Inside each post of a steel frame we need something for the screws of a knee brace to bite into. The post is a 110 mm square tube with 4 mm walls, so it is 102 mm wide inside, and nobody can reach in with a spanner once it is closed.

Measured from the joint's centre on the post wall, six M10 screws come through at 90 mm above and below, three in each row, at 0 and ±25 mm across. They are 25 mm long and pass an 8 mm brace plate and the wall first. The wall also has two open 12 mm holes on its centre line, 20 mm above and below the centre. The next wall round the corner carries the same joint at the same height, so both parts must fit in the tube together. The brace pushes and pulls at 45° with up to 500 N. Dry room; 160 a year.

Threads in the 4 mm wall would have fewer than three turns at M10. A 12 mm steel plate behind it gives eight. The screws have 25 - 8 - 4 = 13 mm left after the brace plate and the wall, so they fill the thread and stand 1 mm proud.

The width is settled by the joint round the corner. A plate on that wall reaches in to 51 - 12 = 39 mm from the post's middle. Mine is 76 mm wide, so its edge stops at 38 mm and the two clear each other by 1 mm. That still leaves 13 mm from the screws' centres to the edge. The length is 206 mm, with the same margin.

S235 is welded through the wall's two 12 mm holes, so the plate stays put when the post is closed. The blank is laser cut, then drilled and tapped M10.

The part in CadQuery (millimetres):

```python
"""Brace nut plate."""

import cadquery as cq

PLATE_R = 4
NUT_T = 12
NUT_EDGE = 13
BRACE_JOINT = (100, 25, 180)


def bolts(joint):
    _, pitch, rows = joint
    return [(i * pitch, j * rows / 2) for j in (-1, 1) for i in (0, -1, 1)]


joint = BRACE_JOINT

_, pitch, rows = joint
plate = (
    cq.Workplane("XY")
    .rect(2 * (pitch + NUT_EDGE), rows + 2 * NUT_EDGE)
    .extrude(NUT_T)
    .edges("|Z")
    .fillet(PLATE_R)
    .cut(cq.Workplane("XY").pushPoints(bolts(joint)).circle(10 / 2).extrude(NUT_T))
)

result = plate
```
